- Closes the underside of a drone's motor mount and carries a signal light that shines down. X along the arm from its root, Z up from the arm's axis, in mm.
- Mount: 40 wide, open below Z = 0 from X = 393 to 478, with a 22 cable bore on the axis in its inner end and a vertical M4 bolt at X = 472.5 that passes through.
- Speed controller inside: 72 x 31, centred at X = 431, reaching down to Z = -5.
- Light board: 32 x 16 x 1.6, centred at X = 444, two holes 24 apart along X; clear window 16 x 8 x 2 below it.
- Three 3.5 motor leads leave at the outer end, on both sides of the bolt.
- Rain must not collect under the board.
- 400 a year; it comes off for service.

A thin shell with a hook, posts and openings on several sides suits PA12 powder printing, which needs no supports and no mould.

The outside continues the mount's 40 mm round and ends in a flat at Z = -19. Side walls are 2 mm and the floor 3 mm. One bolt is enough to hold it: a lip 1.8 mm long hooks into the cable bore at the inner end, and the M4 bolt passes through a 9 mm wide block at the outer end.

Two 6 mm posts carry the light board at Z = -12, so its top stays 5.4 mm below the controller. They take 2.2 mm thread-forming screws. The window lies in a recess 2 mm deep, flush with the floor's underside, below a smaller opening that leaves a ledge for glue.

Two openings, 8.4 mm wide, let the leads out beside the bolt. A 5 mm hole at X = 412 drains the floor.

Water from the lead openings runs below the board on its way to the drain. Left open, the 14 x 6 mm opening above the window is a well 1 mm deep that keeps about 0.08 ml there. So when the window is glued in, and before the board goes on, this well is filled with clear neutral-cure silicone, level with the floor at Z = -16. The water then runs on over the window to the drain, and the light still shines through.

The model, in FreeCAD:

```python
"""Belly cover."""

import FreeCAD as App
import Part
from FreeCAD import Vector
import math

PILOT = {2.2: 1.75, 2.9: 2.3}  # for thread-forming screws in nylon
BOLT_HOLE = 4.2  # close clearance for an M4 bolt in shear
PRINT_PLAY = 0.2
COUPLER_BORE = 22
MOUNT_BOX = 393
MOUNT_TO = 478
MOUNT_W = 40
MOUNT_H = 19
POCKET_H = 12
ESC_SIZE = (72, 31, 17)
TIP_BOLT_X, BELLY_WALL, BELLY_LIP = 472.5, 2, 1.8
LIGHT_X = 444
LIGHT_Z = -12
LIGHT_PITCH = 24
LENS_L, LENS_W, LENS_T = 16, 8, 2  # clear silicone fills the opening above the window, level with the floor
DRAIN_X, DRAIN_D = 412, 5  # lets rain out at the floor, 4 below the light board

X_AXIS = Vector(1, 0, 0)


def mount_section(x):
    """Round, with a flat for the motor and one for the nuts."""
    half = MOUNT_W / 2
    flat = math.sqrt(half**2 - MOUNT_H**2)
    a, b = Vector(x, -flat, -MOUNT_H), Vector(x, flat, -MOUNT_H)
    c, d = Vector(x, flat, MOUNT_H), Vector(x, -flat, MOUNT_H)
    return Part.Face(Part.Wire([
        Part.LineSegment(a, b).toShape(),
        Part.Arc(b, Vector(x, half, 0), c).toShape(),
        Part.LineSegment(c, d).toShape(),
        Part.Arc(d, Vector(x, -half, 0), a).toShape(),
    ]))


def mount_plan():
    half, r = MOUNT_W / 2, 4
    bulge = r * (1 - math.sqrt(0.5))
    a, b = Vector(MOUNT_BOX, -half, 0), Vector(MOUNT_TO - r, -half, 0)
    c, d = Vector(MOUNT_TO, r - half, 0), Vector(MOUNT_TO, half - r, 0)
    e, f = Vector(MOUNT_TO - r, half, 0), Vector(MOUNT_BOX, half, 0)
    return Part.Face(Part.Wire([
        Part.LineSegment(a, b).toShape(),
        Part.Arc(b, Vector(MOUNT_TO - bulge, bulge - half, 0), c).toShape(),
        Part.LineSegment(c, d).toShape(),
        Part.Arc(d, Vector(MOUNT_TO - bulge, half - bulge, 0), e).toShape(),
        Part.LineSegment(e, f).toShape(),
        Part.LineSegment(f, a).toShape(),
    ]))


def make_slot(length, width, depth, centre):
    """An upright slot; its centre is that of its lower face."""
    r = width / 2
    h = length / 2 - r
    a, b = centre + Vector(-h, -r, 0), centre + Vector(h, -r, 0)
    c, d = centre + Vector(h, r, 0), centre + Vector(-h, r, 0)
    face = Part.Face(Part.Wire([
        Part.LineSegment(a, b).toShape(),
        Part.Arc(b, centre + Vector(h + r, 0, 0), c).toShape(),
        Part.LineSegment(c, d).toShape(),
        Part.Arc(d, centre + Vector(-h - r, 0, 0), a).toShape(),
    ]))
    return face.extrude(Vector(0, 0, depth))


def make_belly_cover():
    """Closes the speed controller's pocket and carries the signal light. Its lip hooks into the mount's cable way, and the tip bolt holds it there."""
    start, floor, under = MOUNT_BOX + PRINT_PLAY, -MOUNT_H, POCKET_H - ESC_SIZE[2] - 1
    posts = [(LIGHT_X + x * LIGHT_PITCH / 2, 0) for x in (-1, 1)]

    cover = mount_section(start).extrude(Vector(MOUNT_TO - start, 0, 0))
    cover = cover.common(mount_plan().extrude(Vector(0, 0, -MOUNT_H)))

    length = MOUNT_TO - MOUNT_BOX - BELLY_WALL - 1
    cavity = Part.makeCylinder(MOUNT_W / 2 - BELLY_WALL, length, Vector(MOUNT_BOX, 0, 0), X_AXIS)
    cavity = cavity.common(
        Part.makeBox(length + 2, MOUNT_W, 2 * MOUNT_H, Vector(MOUNT_BOX - 1, -MOUNT_W / 2, floor + 3))
    )
    kept = [
        Part.makeBox(2 * BELLY_WALL, MOUNT_W, MOUNT_H, Vector(start - BELLY_WALL, -MOUNT_W / 2, under - MOUNT_H)),
        Part.makeBox(13, 9, MOUNT_W, Vector(TIP_BOLT_X + 2 - 13 / 2, -9 / 2, -MOUNT_W / 2)),
    ]
    kept += [Part.makeCylinder(3, LIGHT_Z - floor, Vector(x, y, floor)) for x, y in posts]
    for shape in kept:
        cavity = cavity.cut(shape)
    cover = cover.cut(cavity)

    lip = Part.makeCylinder((COUPLER_BORE - PRINT_PLAY) / 2, BELLY_LIP, Vector(start - BELLY_LIP, 0, 0), X_AXIS)
    lip = lip.common(
        Part.makeBox(BELLY_LIP + 2, 14, MOUNT_H, Vector(start - BELLY_LIP - 1, -14 / 2, under - MOUNT_H))
    )
    cover = cover.fuse(lip).removeSplitter()

    holes = [
        Part.makeCylinder(BOLT_HOLE / 2, MOUNT_H + 2, Vector(TIP_BOLT_X, 0, floor - 1)),
        Part.makeCylinder(DRAIN_D / 2, MOUNT_H + 2, Vector(DRAIN_X, 0, floor - 1)),
    ]
    holes += [Part.makeCylinder(PILOT[2.2] / 2, 5.8, Vector(x, y, LIGHT_Z - 5.8)) for x, y in posts]
    for length, width, depth in ((LENS_L + PRINT_PLAY, LENS_W + PRINT_PLAY, LENS_T), (LENS_L - 2, LENS_W - 2, 4)):
        holes.append(make_slot(length, width, depth, Vector(LIGHT_X, 0, floor)))
    for y in (-9.2, 9.2):
        # the motor's leads come out here
        opening = Part.makeBox(MOUNT_TO - TIP_BOLT_X, 8.4, 12, Vector(TIP_BOLT_X, y - 8.4 / 2, -2 - 12 / 2))
        along = [e for e in opening.Edges if e.BoundBox.XLength > 1]
        holes.append(opening.makeFillet(2, along))
    for hole in holes:
        cover = cover.cut(hole)
    return cover.removeSplitter()


result = make_belly_cover()
Part.show(result)
```
